The belly closes a walking toy from below and holds its three LR44 cells, 11.25 to 11.6 across and up to 5.4 high. Millimetres, x forward and y left from the crown gear's axis, z from the floor.

- Cells stand on the battery door at z 7, at x -10.8, 1.4 and 13.6.
- The deck's flat underside is at z 13. Screws 1.4 × 8, heads 2.7 wide, must reach z 20.1 at (25.1, 0) and (-20.7, ±6.15).
- From the deck, a 1.5 wide tongue presses each can on its right side with up to 0.85 N. A 2.0 wide leaf, 2.7 forward of each cell's centre, comes in from the right just under the deck and presses on the cap. Outside the wells, hooks and leads hang from the deck to about z 11.
- The door's rim rises to z 9.8 within x -21.4 to 22.4, y ±8.4. Two toes at its nose, y ±2.8 to ±5.0, need a ledge under z 9.8. Its 1.7 screw, at (-18.55, 0), has thread from z 8.9 to 12.5.

With the door off, a fingernail must get the cells out. Volume: 300,000 a year.

Clear ABS, moulded with every hollow open either up or down, so the tool needs no side core.

The wells are about 11.9 mm across. At a 12.2 mm pitch, full walls between them would be only 0.3 mm thick, so the wells run into each other through 4.2 mm waists. They stop at z 9.9, which leaves the cells standing 2.9 mm proud once the door is off.

Each tongue gets a slot in its well's right wall. Opposite it, a cheek reaches down to z 8.4 and backs the cell against the push.

The door lies in a recess with a 1 mm roof. Pockets over the recess leave ledges at z 9.7 for the toes, and a boss with a 1.3 mm pilot gives the door's screw 3.6 mm of thread.

The housing screws seat at z 12.1 in 3 mm wells, so their heads are sunk and 0.9 mm of plastic is clamped against the deck.

The part in build123d (millimetres):

```python
"""Belly."""

import math
from build123d import *

WALL, PLATE = 0.9, 1.0  # of frame and belly; of door, deck and gear cover
DRAFT = 1
PLAY = 0.15  # between moulded pieces, which hold 0.1
BELLY_Z = 6.0  # underside of the battery door
DOOR_Z = BELLY_Z + PLATE  # the cells stand on it
DECK_Z = 13.0  # belly against deck
SCREWS_AT = [(25.1, 0), (-20.7, 6.15), (-20.7, -6.15)]
SCREW_SEAT_Z = 12.1
CLEAR_HOLE = 1.6
HEAD_ROOM = 3.0
BELLY_TOP = [(27.7, 0), (26.9, 3.0), (21.4, 13.0), (12.4, 14.1), (-3.0, 13.4), (-14.0, 12.4), (-24.0, 6.9)]
BELLY_BOTTOM = [(21.6, 0), (20.9, 1.6), (17.4, 6.8), (11.0, 6.8), (-2.0, 6.5), (-12.3, 6.5), (-20.7, 2.4)]
BELLY_RIM = 0.8
DOOR = [(22.4, 1.9), (18.4, 8.4), (-12.6, 8.15), (-21.4, 2.3)]
BELLY_EDGE_Z = 8.3
RIB_Z = 9.8
DOOR_PLAY = 0.1
RECESS_Z = RIB_Z + DOOR_PLAY  # the cells stand out of their wells from here, and a nail tips them out
BAY_FLOOR_Z = RECESS_Z + PLATE
TOE_Y = (2.8, 5.0)
TOE_REACH = 1.1
DOOR_SCREW_AT = (-18.55, 0)
DOOR_PILOT = 1.3
DOOR_BOSS_D, DOOR_BOSS_Z = 3.7, 8.9  # here the door's boss meets the belly's
CELLS_X = (-10.8, 1.4, 13.6)
WELL_D, WAIST = 11.9, 4.2
CHEEK, CHEEK_Z = (3.0, 1.4), 8.4  # on each well's left wall: size along x and y, and its lower end, below where the tongue presses
TONGUE = (1.5, [(72, 2.7), (65, 1.2)], -17)  # on the can, which is plus: 0.45 mm and 0.5 N on the smallest cell, 0.85 N on the largest
LEAF = (2.0, [(4.7, 7.2), (-20, 0.8)], 11)  # on the cap, which is minus: 0.35 to 0.5 N
LEAF_X = 2.7
UP = (Align.CENTER, Align.CENTER, Align.MIN)


def whole(half):
    """A left half from nose to tail and its mirror image, counter-clockwise."""
    return [*half, *[(x, -y) for x, y in reversed(half) if y]]


def plate(x, y, length, width):
    """The corners of a rectangle about x, y."""
    return [(x + i * length / 2, y + j * width / 2) for i, j in ((1, -1), (1, 1), (-1, 1), (-1, -1))]


def inset(points, by):
    """A counter-clockwise polygon with each side moved inward."""
    moved = []
    for a, b, c in zip(points[-1:] + points[:-1], points, points[1:] + points[:1]):
        first, second = (Vector(p[1] - q[1], q[0] - p[0]).normalized() for p, q in ((a, b), (b, c)))
        corner = Vector(b) + (first + second) * (by / (1 + first.dot(second)))
        moved.append((corner.X, corner.Y))
    return moved


def section(points, z=None):
    return Face(Wire.make_polygon([p if z is None else (*p, z) for p in points]))


def drafted(points, start, end):
    """A prism that narrows from start to end."""
    narrow = inset(points, abs(end - start) * math.tan(math.radians(DRAFT)))
    return Solid.make_loft([section(points, start).wire(), section(narrow, end).wire()], ruled=True)


def post(d, start, end):
    """A round post that is d across at its end and widens toward its start."""
    height = abs(end - start)
    plane = Plane((0, 0, start), z_dir=(0, 0, end - start))
    return Solid.make_cone(d / 2 + height * math.tan(math.radians(0.6)), d / 2, height, plane)


def belly_outline(z):
    share = (z - BELLY_Z) / (DECK_Z - BELLY_RIM - BELLY_Z)
    return whole([(x0 + (x1 - x0) * share, y0 + (y1 - y0) * share) for (x0, y0), (x1, y1) in zip(BELLY_BOTTOM, BELLY_TOP)])


def lofted(*levels):
    return Solid.make_loft([section(*level).wire() for level in levels], ruled=True)


def hull():
    rim = belly_outline(DECK_Z - BELLY_RIM)
    return lofted((belly_outline(BELLY_Z), BELLY_Z), (rim, DECK_Z - BELLY_RIM), (rim, DECK_Z))


def belly_room():
    rim = inset(belly_outline(DECK_Z - BELLY_RIM), WALL + 0.3)
    return lofted((inset(belly_outline(BAY_FLOOR_Z), 1.6), BAY_FLOOR_Z), (rim, DECK_Z - BELLY_RIM + 0.3), (rim, DECK_Z))


def toe_plans(behind, ahead, wider=0.0):
    """At each toe, a strip from so far behind the door's slanting edge to so far ahead of it."""
    (x0, y0), (x1, y1) = DOOR[:2]
    near, far = TOE_Y[0] - wider, TOE_Y[1] + wider
    left = [(x0 + (x1 - x0) * (y - y0) / (y1 - y0) + out, y) for y, out in ((near, -behind), (near, ahead), (far, ahead), (far, -behind))]
    return [left, [(x, -y) for x, y in reversed(left)]]


def belly_openings():
    """What opens downward: the cells' wells, which run into each other, the toes' ways, the screws' seats and the door screw's pilot."""
    wells = [Pos(x, 0) * post(WELL_D - 0.05, DOOR_Z, DECK_Z) for x in CELLS_X]
    waists = drafted(plate(CELLS_X[1], 0, CELLS_X[2] - CELLS_X[0], WAIST), DOOR_Z, DECK_Z)
    ways = [drafted(plan, RIB_Z - PLATE, RIB_Z + PLATE + 2 * DOOR_PLAY) for plan in toe_plans(4.5, PLAY, 0.2)]
    seats = [Pos(at) * hole for at in SCREWS_AT for hole in (post(HEAD_ROOM, BELLY_Z, SCREW_SEAT_Z), post(CLEAR_HOLE, SCREW_SEAT_Z, DECK_Z))]
    return [*wells, waists, *ways, *seats, Pos(DOOR_SCREW_AT) * post(DOOR_PILOT, DOOR_BOSS_Z, DECK_Z)]


def belly_pockets():
    """What opens upward: the room over the toes' ledges, and the slots that the tongues reach down through."""
    ledges = [drafted(plan, BAY_FLOOR_Z + 0.5, RIB_Z - DOOR_PLAY) for plan in toe_plans(0.3, TOE_REACH + 0.2, 0.2)]
    return [*ledges, *[drafted(plate(x, -6.2, TONGUE[0] + 0.6, 2.2), DECK_Z, RIB_Z) for x in CELLS_X]]


with BuildPart(mode=Mode.PRIVATE) as inside:
    with Locations(*[(x, 0) for x in CELLS_X]):
        add(post(WELL_D + 2 * WALL, RECESS_Z, DECK_Z))
    with Locations(DOOR_SCREW_AT):
        add(post(DOOR_BOSS_D, RECESS_Z, DECK_Z))
    with Locations(*[(x + LEAF_X - 0.7, -5.5, DECK_Z - PLATE) for x in CELLS_X]):
        Box(LEAF[0] + 2, 5, PLATE, align=UP, mode=Mode.SUBTRACT)
    with Locations(*SCREWS_AT):
        add(post(HEAD_ROOM + 2 * WALL, RECESS_Z, DECK_Z))
with BuildPart() as belly:
    add(hull())
    split(bisect_by=Plane.XY.offset(BELLY_EDGE_Z))
    add(belly_room() - inside.part, mode=Mode.SUBTRACT)
    add(drafted(inset(whole(DOOR), -PLAY - 0.05), BELLY_EDGE_Z, RECESS_Z), mode=Mode.SUBTRACT)
    for x in CELLS_X:
        add(drafted(plate(x, WELL_D / 2 + WALL - CHEEK[1] / 2, *CHEEK), RECESS_Z, CHEEK_Z))
    add(Pos(DOOR_SCREW_AT) * post(DOOR_PILOT + 2 * WALL, RECESS_Z, DOOR_BOSS_Z))
    add([*belly_openings(), *belly_pockets()], mode=Mode.SUBTRACT)

result = belly.part
```
